Two inductive switches must tell whether a welding gun is open or shut. This part carries them, with their board and plug, in the back of the gun's housing. Heights are measured down from the slot's upper end.

- Slot: 20 mm wide, 121 mm high, open to the mechanism. One M5 thread lies beside it, 16 mm off centre, 63 mm down.
- Steel flag: passes 32.5 mm inside the housing's back; the switches sense at 2 mm.
- Switches: 8 x 8 x 20 mm, each with one screw hole 10 mm from its sensing point. Sensing points at 10 mm (shut) and 111 mm (open). The open one must be adjustable upward by 25 mm, in steps of 6 mm or less.
- Board: 56 x 20 mm, two screws 48 mm apart, three lamps 8 mm apart about its middle.
- M12 panel plug: body 12 mm across and 12 mm deep.
- Spatter outside, grease inside. 200 a year.

There are many small features and only 200 pieces a year, so I print it in PA12 powder: no mould, and the plastic doesn't disturb the switches.

The body is a tray, 19.4 x 120.4 mm, that slides into the slot. A 44 mm wide flange, 4 mm thick, overlaps the slot by about 6 mm at each end against spatter and takes the single M5 screw. The tray is 30 mm deep and clears the flag by 2.5 mm. The switches reach 1.5 mm beyond it and so stand 1 mm from the flag, half their range.

A rib 2 mm high runs behind the switches and keeps each square on its one screw. Five more screw holes at 5.5 mm pitch let the open switch move up by 27.5 mm.

The floor is 5.2 mm thick to give the tapping screws a hold. Two short posts lift the board off it. The flange has a 12.3 mm hole for the plug and three for light pipes in front of the lamps.

CAD program (CadQuery, mm):

```python
"""Cartridge. z points up from 12 mm above the slot's upper end, which so lies at z = -12; -x leads into the housing."""

import cadquery as cq

SIDES = (-1, 1)

PLAY = 0.1
SLOT_HALF, SLOT_Z = 10, (-133, -12)  # the cartridge's slot; x below is from the body's back
CARTRIDGE_DEPTH, CARTRIDGE_WALL, CARTRIDGE_FLOOR, FLANGE_T, FLANGE_HALF, FLANGE_LAP = 30, 2, 4.5, 4, 22, 6
CARTRIDGE_SCREW, SOCKET_Z = (16, -75), -24
SWITCH = 8
SWITCH_X = -27.5
SWITCH_Z = (-22, -123)
SWITCH_EYE = 5
SWITCH_STEPS = (5, 5.5)
SWITCH_RIB = (1.5, 2)
BOARD_AT = (-11.5, -72)
BOARD_Y = 3
BOARD_HOLE_Z = 24
LAMP_Z, LAMP_Y, LAMP_D = (-64, -72, -80), 0, 3


def side_plane(y):
    """Sketches on it are drawn in x and z; it extrudes toward -y."""
    return cq.Workplane("XZ", origin=(0, y, 0))


SWITCH_SCREWS = [(SWITCH_X, SWITCH_Z[0] - SWITCH_EYE * 2), (SWITCH_X, SWITCH_Z[1] + SWITCH_EYE * 2)]
BOARD_SCREWS = [(BOARD_AT[0], BOARD_AT[1] + k * BOARD_HOLE_Z) for k in SIDES]
SOCKET_D_BACK, SOCKET_BACK = 12, 12

low, top, half = SLOT_Z[0] + 0.3, SLOT_Z[1] - 0.3, SLOT_HALF - 0.3
length, middle = top - low, (low + top) / 2

flange = (
    cq.Workplane("YZ")
    .center(0, middle)
    .rect(2 * FLANGE_HALF, length + 2 * FLANGE_LAP)
    .extrude(FLANGE_T)
    .edges("|X")
    .fillet(4)
)
body = side_plane(0).center(-CARTRIDGE_DEPTH / 2, middle).rect(CARTRIDGE_DEPTH, length).extrude(half, both=True)

# the tray, open to the mechanism
tray = (
    side_plane(CARTRIDGE_FLOOR)
    .center(-CARTRIDGE_DEPTH / 2, middle)
    .rect(CARTRIDGE_DEPTH, length - 2 * CARTRIDGE_WALL)
    .extrude(2 * SLOT_HALF)
)

# the board's posts
posts = side_plane(CARTRIDGE_FLOOR).pushPoints(BOARD_SCREWS).circle(2.75).extrude(CARTRIDGE_FLOOR - BOARD_Y)

# the rib that keeps the switches square
back = SWITCH_X + SWITCH / 2 + PLAY
rib = (
    side_plane(CARTRIDGE_FLOOR)
    .center(back + SWITCH_RIB[0] / 2, middle)
    .rect(SWITCH_RIB[0], length)
    .extrude(SWITCH_RIB[1])
)

steps, pitch = SWITCH_STEPS  # a row of holes sets the open switch for smaller openings
row = [(SWITCH_X, SWITCH_SCREWS[1][1] + k * pitch) for k in range(1, steps + 1)]

# switch and board screws
screws = side_plane(half).pushPoints(SWITCH_SCREWS + row + BOARD_SCREWS).circle(1.7 / 2).extrude(2 * half)

part = flange.union(body).cut(tray).union(posts).union(rib).cut(screws)

# plug, light pipes and screw, from the flange's face
result = (
    part.copyWorkplane(cq.Workplane("YZ", origin=(FLANGE_T, 0, 0)))
    .pushPoints([(0, SOCKET_Z)])
    .hole(SOCKET_D_BACK + 0.3, SOCKET_BACK + 1)
    .pushPoints([(LAMP_Y, z) for z in LAMP_Z])
    .hole(LAMP_D + 0.1)
    .pushPoints([CARTRIDGE_SCREW])
    .hole(5.5)
)
```
